Three hinged arms steady the probe platform of a gauging robot. Each has a hollow middle section between two end fittings, with a balance spring inside. 1,800 sections are needed a year.

Datum: the hinge axis; x runs along the arm's centreline.
- The fittings' flat faces are at x = 20 and x = 184 mm, each 72 × 40 mm with 12 mm corners.
- Each fitting has two tongues reaching 14 mm inside. Their outer surfaces follow a 68.6 × 36.6 mm rectangle with 10.3 mm corners and need 0.1 mm of adhesive.
- The spring is 16 mm across and pulls the fittings together with up to 300 N.
- A crash puts 145 N across the arm at x = 189; the section may bend no more than 0.1 mm.
- A cable grommet for a 14 mm hole in 2 mm sheet goes in the underside, at x = 100, 14 mm off centre.
- Mass: 0.25 kg at most.

A constant hollow section, some 300 m of it a year, suits an extrusion. In aluminium 6063-T6 with 2 mm walls it weighs about 0.17 kg; steel of the same size would weigh 0.5 kg.

The outside matches the fittings at 72 × 40 mm, and the length is 164 mm. Bending is worst across the 40 mm height, where the second moment is about 103,000 mm⁴. The crash load, 169 mm from the fitting at x = 20, then bends it by 145 × 169³ / (3 × 69,000 × 103,000) = 0.03 mm.

An extruded bore varies too much for a 0.1 mm bond line. Both ends are therefore milled inside to 68.8 × 36.8 mm, 15 mm deep, which leaves a 1.6 mm wall and 1 mm beyond the tongues. The grommet's hole is drilled through the full 2 mm wall. A shallow groove runs along each side, where the milled ends are 1.1 mm thick. The tube is powder coated before its ends are milled, as a coat of about 0.08 mm on the milled faces would fill most of the bond line.

CAD program (build123d, mm):

```python
"""Arm tube."""

from collections import namedtuple
from build123d import *

GROMMET_D = 14
ARM_W, ARM_H, ARM_ROUND, ARM_WALL, ARM_FROM, ARM_TO = 72, 40, 12, 2, 20, 184
ARM_GROOVE = (3, 0.5, -6)  # along each side: wide, deep, height
TONGUE = 14
ARM_SEAT_WALL, ARM_SEAT_DEEP = 1.6, TONGUE + 1  # both ends of the tube are milled to size for the tongues, beyond the scatter of the extrusion
ARM_LEAD_AT = (100, 14)  # where the probe's lead enters the arm
UP = Vector(0, 0, 1)
PITCH = {2: 0.4, 2.5: 0.45, 3: 0.5, 4: 0.7, 5: 0.8, 6: 1, 8: 0.75}  # ISO 261; M8 has a fine pitch
LEAD_IN = 0.4
Bore = namedtuple("Bore", "kind d at way depth through lead", defaults=(False, 0))  # kind: drill, tap, ream or seat; lead: a countersink


def aimed(origin, z):
    return Location(Plane(origin, z_dir=z))


def drilled_depth(bore):
    """How deep the full diameter of the drill goes."""
    return bore.depth + (0 if bore.through else {"tap": 2.5 * PITCH.get(bore.d, 1), "ream": 1}.get(bore.kind, 0))


def cut_bores(bores):
    """Takes holes out of the part in hand. Seats are flat-bottomed and have a lead-in; other blind holes end in the drill's point."""
    tools = []
    for bore in bores:
        r, deep = bore.d / 2, drilled_depth(bore)
        core = r - {"tap": PITCH.get(bore.d, 1) / 2, "ream": 0.04}.get(bore.kind, 0)
        lead = LEAD_IN if bore.kind == "seat" else bore.lead
        mouth = [(r + lead, -0.01), (r + lead, 0), (r, lead)] if lead else [(r, -0.01)]
        end = [(0, deep)] if bore.through or bore.kind == "seat" else [(core, bore.depth), (core, deep), (0, deep + 0.6 * core)]
        outline = list(dict.fromkeys([(0, -0.01), *mouth, (r, bore.depth), *end]))
        tools.append(aimed(bore.at, bore.way) * Solid.revolve(Face(Wire.make_polygon([(x, 0, z) for x, z in outline])), 360, Axis.Z))
    add(tools, mode=Mode.SUBTRACT)


def pad(width, length, radius, at, angle=0):
    """A rounded rectangle, or a disc if no length is given, lying at a point."""
    with BuildSketch() as sketch:
        if not length:
            Circle(width / 2)
        elif radius:
            RectangleRounded(width, length, radius)
        else:
            Rectangle(width, length)
    return Pos(*at) * Rot(0, 0, angle) * sketch.sketch.face()


def across_arm(x):
    return Plane.YZ.offset(x)


ARM_LEAD_BORE = Bore("drill", GROMMET_D, (*ARM_LEAD_AT, -ARM_H / 2), UP, ARM_WALL, True)


def arm_inside(wall):
    return pad(ARM_W - 2 * wall, ARM_H - 2 * wall, ARM_ROUND - wall, (0, 0, 0))


def arm_section():
    wide, deep, high = ARM_GROOVE
    radius = (wide**2 / 4 + deep**2) / (2 * deep)
    with BuildSketch() as sketch:
        add(arm_inside(0))
        add(arm_inside(ARM_WALL), mode=Mode.SUBTRACT)
        with Locations(*((s * (ARM_W / 2 + radius - deep), high) for s in (1, -1))):
            Circle(radius, mode=Mode.SUBTRACT)
    return sketch.sketch.face()


with BuildPart() as part:
    extrude(across_arm(ARM_FROM) * arm_section(), ARM_TO - ARM_FROM, dir=(1, 0, 0))
    for x, s in ((ARM_FROM, 1), (ARM_TO, -1)):
        extrude(across_arm(x) * arm_inside(ARM_SEAT_WALL), ARM_SEAT_DEEP, dir=(s, 0, 0), mode=Mode.SUBTRACT)
    cut_bores([ARM_LEAD_BORE])

result = part.part
```
